- Joins the forearm tube of a robot to the casting of its first wrist joint.
- Datum: the casting's face, z = 0, z into the tube.
- Casting: face 68 mm across, with a step 1.5 mm deep round it out to 74 mm; an empty groove in that face, from 58 to 63.6 mm across and 1.5 mm deep, which an O-ring in the piece's own face must keep clear of; a 22 mm bore for leads; eight M3 threads on a 32 mm circle, first at 22.5°; a 3 mm pin at 0° on it, 2.5 mm proud.
- Tube: drawn aluminium, 75 mm outside, 69 mm inside. Its end may stand up to 6 mm from the casting's face.
- Leads run through the middle, with plugs on their ends.
- Load: up to 45 N m, bending or twisting.
- The joint with the casting must keep out dust and splashes (IP54). The tube is never taken off again.
- The piece is fitted to the casting before the tube goes on.
- Yearly need: 500.

The tube is permanent, so it is bonded, and the plug is a turned 6061 spigot with a floor. The spigot is 68.7 mm across, which leaves 0.3 mm in the bore for epoxy and for the drawn tube's tolerance. It is 25.5 mm long: at 45 N m of twist the bond sees 45,000 / (5,500 × 34) = 0.24 MPa. A cross hole at z = 17 takes a 3 mm pin that clocks the tube.

The floor is 4.5 mm thick, with a 22 mm bore for the leads. Eight M3 at 1.8 N m pull 3 kN each, so friction holds 8 × 3,000 × 0.15 × 0.016 = 58 N m. Their heads lie in the open 60 mm bore while the plug is fitted.

A groove in the face holds a 46 x 2 mm O-ring outside the screws. A short skirt laps over the casting's step, and the 75 mm rim is flush with the tube.

The part in FreeCAD (millimetres):

```python
"""Tube plug."""

import math
import FreeCAD as App
import Part
from FreeCAD import Vector

step_d, link_bore, link_pcd, link_n, link_m, dowel = 68, 22, 32, 8, 3, 3  # face for the neighbour
EASY = 0.1
PIN_PRESS = 0.02
SQUEEZE = 0.25
FACE_CORD, GROOVE_W = 2, 2.8  # O-rings at the ends of the tubes and in the tool flange
GROOVE_H = FACE_CORD * (1 - SQUEEZE)
STEP = 1.5
LEAD_IN = 0.5
CLEAR = {2: 2.4, 2.5: 2.9, 3: 3.4, 4: 4.5, 5: 5.5, 6: 6.6, 8: 9}
TUBE_D = 75
TUBE_BORE, TUBE_GAP = 69, 0.3  # the gap takes the epoxy and the drawn tube's tolerance
PLUG_RIM = 4.5
PLUG_LEN = 30
PLUG_BORE = 60
PLUG_PIN_Z = 17
PLUG_PIN = 3
PLUG_RING = 46


def polar(radius, angle):
    return radius * math.cos(math.radians(angle)), radius * math.sin(math.radians(angle))


def pattern(pcd, count):
    """Spots on a bolt circle; they straddle the x axis."""
    return [polar(pcd / 2, 180 / count + 360 * k / count) for k in range(count)]


def half_section(*corners):
    """The face of a turned piece, from corners (diameter, z) or (diameter, z, chamfer)."""
    points, out = [Vector(c[0] / 2, 0, c[1]) for c in corners], []
    for k, (corner, p) in enumerate(zip(corners, points)):
        sides = (points[k - 1], points[(k + 1) % len(points)])
        out += [p + (q - p).normalize() * corner[2] for q in sides] if any(corner[2:]) else [p]
    return Part.Face(Part.makePolygon(out + [out[0]]))


def turned(*corners):
    return half_section(*corners).revolve(Vector(0, 0, 0), Vector(0, 0, 1), 360)


def holes(d, z0, z1, spots):
    return [Part.makeCylinder(d / 2, z1 - z0, Vector(x, y, z0)) for x, y in spots]


def ring_groove(bore):
    """For a face O-ring, in the face at z = 0 that looks down."""
    return turned((bore, 0), (bore + 2 * GROOVE_W, 0), (bore + 2 * GROOVE_W, GROOVE_H), (bore, GROOVE_H))


skirt, spigot = 0.2 - STEP, TUBE_BORE - TUBE_GAP
part = turned((link_bore, 0, LEAD_IN), (step_d + EASY, 0), (step_d + EASY, skirt, 0.3), (TUBE_D, skirt, 0.3), (TUBE_D, PLUG_RIM), (spigot, PLUG_RIM),
              (spigot, PLUG_LEN, 1), (PLUG_BORE, PLUG_LEN, LEAD_IN), (PLUG_BORE, PLUG_RIM), (link_bore, PLUG_RIM, LEAD_IN))
cuts = holes(CLEAR[link_m], 0, PLUG_RIM, pattern(link_pcd, link_n))
cuts += holes(dowel + EASY, 0, PLUG_RIM, [(link_pcd / 2, 0)])
cuts.append(ring_groove(PLUG_RING))
cuts.append(Part.makeCylinder((PLUG_PIN - PIN_PRESS) / 2, TUBE_D, Vector(0, 0, PLUG_PIN_Z), Vector(-1, 0, 0)))
for tool in cuts:
    part = part.cut(tool)

result = part
Part.show(result)
```
